This shaft carries torque from a belt pulley to the plug-in cutter of a wire cutting machine. Lengths count rearward from the front face of its front bearing.

- Cutter: its crank ends in a tongue 4.92 mm thick and 9.95 mm wide over its round edges (its flats are 8.65 mm wide), from −9.7 to −3 mm. It must plug in from the front.
- Bearings: bore 12 mm, at 0 to 6 and 54 to 60 mm; inner rings 15.8 mm across. The shaft enters their housing from the rear, through a 21 mm hole.
- Pulley: bore 12 mm, at 65 to 83 mm, for a 4 × 4 × 16 mm parallel key. The key must point along the tongue's width, because the pulley carries the end stop.
- Sensor hub: bore 12 mm, at 96 to 104 mm.
- Motion: 70° to and fro, at up to 1,200°/s.
- Load: 18 N·m if the cutter jams, and 350 N of belt pull at 74 mm.
- 500 a year.

The cutter has to plug in without tools on the shaft, so the front end is a head with an open slot. The slot is 5 mm wide and 6.7 mm deep: 0.08 mm of play for the tongue, and 0.8 mm beyond its tip. An 18 mm head leaves 6.5 mm cheeks beside the slot, where the plain 12 mm shaft would leave 3.5 mm. It still passes the 21 mm hole.

A jam puts 18,000 × 6 / (5.9 × 8.65²) = 245 MPa on the slot's sides, and twists the 9.5 mm left under the keyway to 16 × 18,000 / (π × 9.5³) = 107 MPa. That asks for 42CrMo4.

A 15.5 mm collar bears on the front inner ring only. The front journal is tight at 12.005 mm. The rear one is 11.995 mm, and the shaft is relieved between them, so the front bearing is pressed only over its own seat. Both journals are turned in one cut; slot and keyway are milled in line.

CAD program (FreeCAD, mm):

```python
"""Drive shaft. The slot in its head takes the crankshaft's tongue. z runs rearward, and the front face of the front bearing is at z = 16"""

from math import radians, tan
import FreeCAD as App
import Part
from FreeCAD import Vector

BEARINGS = {"688": (8, 16, 5), "694": (4, 11, 4), "F6800": (10, 19, 5), "6901": (12, 24, 6)}
SLIP = 0.02
JOURNAL_FIT = 0.005
CHAMFER = 0.5
JOURNAL_RELIEF = 0.3
CENTRE_D = 3
TONGUE_T = 5
TONGUE_END = 13
TONGUE_L = 6.7
DRIVE_D = 12
DRIVE_BEARING_Y = 16
DRIVE_BEARING_END = 76
DRIVE_HEAD_D, DRIVE_COLLAR_D, DRIVE_SLOT_FLOOR, DRIVE_SLOT_DEPTH = 18, 15.5, TONGUE_END + 0.8, TONGUE_L
KEY_W = 4
KEY_L = 16
KEYWAY_FLOOR = DRIVE_D / 2 - 2.5
FLAG_Y = 112
FLAG_HUB_L = 8
CUTTER_BELT_W = 15
PULLEY_MARGIN = 1.5
CUTTER_PULLEY_W = CUTTER_BELT_W + 2 * PULLEY_MARGIN
CUTTER_PULLEY_Y = 81
CUTTER_BELT_Y = CUTTER_PULLEY_Y + CUTTER_PULLEY_W / 2


def half_section(*corners):
    """What a turned piece is revolved from: corners (diameter, z)."""
    points = [Vector(d / 2, 0, z) for d, z in corners]
    return Part.Face(Part.makePolygon(points + points[:1]))


def shaft_end(d, z, way, centre=False):
    """Corners of a chamfered end, in rising z; way is 1 at the upper end, and a centre hole has 60 degrees."""
    middle = [(CENTRE_D, z), (0, z - way * CENTRE_D / 2 / tan(radians(30)))] if centre else [(0, z)]
    return [(d, z - way * CHAMFER), (d - 2 * CHAMFER, z), *middle][::way]


def journals(number, start, end):
    """Corners of the seats for a pair of bearings, relieved between them. The front seat is tight; bearings slip over the rear one."""
    d, _, width = BEARINGS[number]
    front, rear, relief = d + JOURNAL_FIT, d - JOURNAL_FIT, d - JOURNAL_RELIEF
    return [(front, start), (front, start + width), (relief, start + width + 1),
            (relief, end - width - 1), (rear, end - width), (rear, end)]


neck, slip = DRIVE_BEARING_Y - 0.8, DRIVE_D - SLIP
head = [*shaft_end(DRIVE_HEAD_D, DRIVE_SLOT_FLOOR - DRIVE_SLOT_DEPTH, -1), (DRIVE_HEAD_D, neck),
        (DRIVE_COLLAR_D, neck), (DRIVE_COLLAR_D, DRIVE_BEARING_Y)]
section = half_section(*head, *journals("6901", DRIVE_BEARING_Y, DRIVE_BEARING_END), (slip, DRIVE_BEARING_END),
                       *shaft_end(slip, FLAG_Y + FLAG_HUB_L + 2, 1, centre=True))
shaft = section.revolve(Vector(0, 0, 0), Vector(0, 0, 1), 360)

slot = Part.makeBox(2 * DRIVE_HEAD_D, TONGUE_T, DRIVE_SLOT_DEPTH,
                    Vector(-DRIVE_HEAD_D, -TONGUE_T / 2, DRIVE_SLOT_FLOOR - DRIVE_SLOT_DEPTH))

r = KEY_W / 2
low, high = CUTTER_BELT_Y - KEY_L / 2 + r, CUTTER_BELT_Y + KEY_L / 2 - r
a, b = Vector(KEYWAY_FLOOR, r, low), Vector(KEYWAY_FLOOR, r, high)
c, d = Vector(KEYWAY_FLOOR, -r, high), Vector(KEYWAY_FLOOR, -r, low)
keyway = Part.Face(Part.Wire([
    Part.LineSegment(a, b).toShape(),
    Part.Arc(b, Vector(KEYWAY_FLOOR, 0, high + r), c).toShape(),
    Part.LineSegment(c, d).toShape(),
    Part.Arc(d, Vector(KEYWAY_FLOOR, 0, low - r), a).toShape(),
])).extrude(Vector(KEY_W, 0, 0))

result = shaft.cut(slot).cut(keyway)
Part.show(result)
```
